On a vacuum lifter the frame that holds the pads turns about a level spindle, and this part joins the frame to it. The datum is the spindle's axis, with x across the rails and z along them.

- On its front: two rails, whose back faces cover x = 220–280 mm on both sides, and two cross tubes, which cover z = 178–228 mm above and below.
- On its back: the spindle's flange ring, 170 mm in diameter.
- A fixed 36 mm stem passes through the middle.
- An air union sits on the front, on two M6 screws at z = ±48 mm that pass a 5 mm flange.
- A sprung pin, 15.7 mm in diameter, comes from the back, 135 mm from the axis. It must hold the frame every 45° against 750 N·m.
- A 400 kg panel bends the part with 0.91 kN·m.
- 40 a year, outdoors.

The frame needs a joint and an index disc in the same plane, so one plate serves as both: 8 mm S355, laser cut, 520 × 436 mm.

Those sizes stop short of the tubes' outer edges, by 20 mm on the rails and 10 mm on the cross tubes. Every edge then lies on a tube, where it can be welded.

Eight holes on the 135 mm radius give the 45° steps. They are 17 mm for a 15.7 mm pin, so the pin drops in without a search, at the price of about 0.3° of play each way. Their back edges are chamfered to lead it in, and they are reamed after welding. The 750 N·m puts 5.6 kN on one hole, or 44 MPa of bearing pressure.

Beside the ring, half of 0.91 kN·m crosses a section 402 mm wide between the holes, which averages 106 MPa. The centre hole is 38 mm, clear of the stem. The union's two M6 threads are tapped in the plate.

CAD program (FreeCAD, mm):

```python
"""Hub plate, drawn flat: x runs across the rails, y along them (the brief's z), and the back lies on z = 0."""

import math
import FreeCAD as App
import Part
from FreeCAD import Vector

LEAD_IN = 0.5
INDEX_HOLE = 17
SPINDLE_BORE = 38
UNION_SCREW_Z = 48
HUB_W, HUB_H, HUB_T, HUB_INDEX_R = 520, 436, 8, 135


def ring_of(radius, count, first=0):
    return [(radius * math.cos(math.radians(first + 360 * k / count)), radius * math.sin(math.radians(first + 360 * k / count))) for k in range(count)]


def hole(x, y, r):
    return Part.makeCylinder(r, HUB_T + 2, Vector(x, y, -1))


def pin_holes(places, d):
    """Reamed holes through the plate, with a lead-in on its face at z = 0."""
    holes = []
    for x, y in places:
        lead_in = Part.makeCone(d / 2 + LEAD_IN, d / 2, LEAD_IN, Vector(x, y, 0))
        bore = Part.makeCylinder(d / 2, HUB_T, Vector(x, y, LEAD_IN))
        holes.append(lead_in.fuse(bore))
    return holes


ROTATION_LOCKS = ring_of(HUB_INDEX_R, 8)

part = Part.makeBox(HUB_W, HUB_H, HUB_T, Vector(-HUB_W / 2, -HUB_H / 2, 0))
part = part.makeFillet(8, [e for e in part.Edges if e.BoundBox.ZLength > HUB_T / 2])
part = part.cut(hole(0, 0, SPINDLE_BORE / 2))
part = part.cut(pin_holes(ROTATION_LOCKS, INDEX_HOLE))
part = part.cut([hole(0, y, 3) for y in (-UNION_SCREW_Z, UNION_SCREW_Z)])  # M6

result = part
Part.show(result)
```
